In a relief valve a 6 mm stem hangs down through a fixed web and is pulled down by a compression spring under that web. What is missing is the piece that holds the spring's lower end, lets a fitter set the opening pressure, and stops the valve after 4 mm of lift. Measured down from the web's underside, the spring fills the first 22 mm when shut; it is 12 outside and 10 inside, with a rate of 1.06 N/mm. The stem has an M6 thread from 15 to 39, and an M6 lock nut follows below. The force is 18 N shut and 22 N open, in oil and gas at up to about 100 °C. The bore round it is 28 wide down to 15 and 34 below that, and 400 are needed a year.

Three jobs fit in one turned piece: a hexagon with a sleeve on top. The spring stands on the 14 mm hexagon, which is 10 high and gives a spanner its hold. The 9 mm sleeve runs up inside the spring with 0.5 mm of play all round, and keeps it from bowing against the stem.

The sleeve also ends the lift. It rises 18 mm above the hexagon, so it stops 4 mm short of the web when the valve is shut, and meets it squarely when open.

The M6 thread runs through the lowest 12 mm. Above that the bore opens to 6.2 mm, so the nut passes the plain part of the stem. One turn changes the force by about 1.06 N, or 1.7 kPa on the 28 mm bore, which is fine enough to set the valve on a test bench. It also shifts the lift by 1 mm, so only small corrections are made this way.

Brass hexagon bar saves milling the flats.

CAD program (build123d, mm):

```python
"""Spring nut. Sets the opening pressure; its sleeve guides the spring and ends the lift.
z = 0 is the hexagon's underside, 32 below the web's underside when the valve is shut; z points up."""

from build123d import *

EDGE_BREAK = 0.5
RUN_PLAY = 0.2
DISC_STEM_D = 6
VALVE_LIFT = 4
VALVE_SPRING = dict(wire=1, outer=12, active_coils=7, free_length=38.5, fitted_length=22)  # 18 N; with the disc's weight it lifts at 30 kPa
SPRING_NUT_AF, SPRING_NUT_H, SPRING_NUT_THREAD_L, SLEEVE_D = 14, 10, 12, 9
STANDING = (Align.CENTER, Align.CENTER, Align.MIN)


def stepped(z, *steps, point=0):
    """Half section of a stepped shaft or bore that begins at z; each step is a diameter and the z where it ends. A drill's point reaches further."""
    points = [(0, z)]
    for d, end in steps:
        points += [(d / 2, points[-1][1]), (d / 2, end)]
    with BuildSketch(Plane.XZ) as section:
        Polygon(*points, (0, points[-1][1] + point), align=None)
    return section.sketch


def rims(part, *places):
    """The round edges of a turned piece, each given by its diameter and z."""
    return [e for e in part.edges().filter_by(GeomType.CIRCLE) if any(abs(2 * e.radius - d) + abs(e.arc_center.Z - z) < 1e-3 for d, z in places)]


def hexagon(af, height):
    """A hexagon on z = 0 whose corners are turned off at both ends."""
    with BuildPart() as part:
        with BuildSketch():
            RegularPolygon(af / 2, 6, major_radius=False)
        extrude(amount=height)
        with BuildSketch(Plane.XZ):
            Polygon((0, 0), (0.49 * af, 0), (0.59 * af, 0.06 * af), (0.59 * af, height - 0.06 * af), (0.49 * af, height), (0, height), align=None)
        revolve(axis=Axis.Z, mode=Mode.INTERSECT)
    return part.part


top = SPRING_NUT_H + VALVE_SPRING["fitted_length"] - VALVE_LIFT
with BuildPart() as nut:
    add(hexagon(SPRING_NUT_AF, SPRING_NUT_H))
    Cylinder(SLEEVE_D / 2, top, align=STANDING)
    chamfer(rims(nut, (SLEEVE_D, top)), EDGE_BREAK)
    revolve(stepped(0, (DISC_STEM_D, SPRING_NUT_THREAD_L), (DISC_STEM_D + RUN_PLAY, top)), Axis.Z, mode=Mode.SUBTRACT)

result = nut.part
```
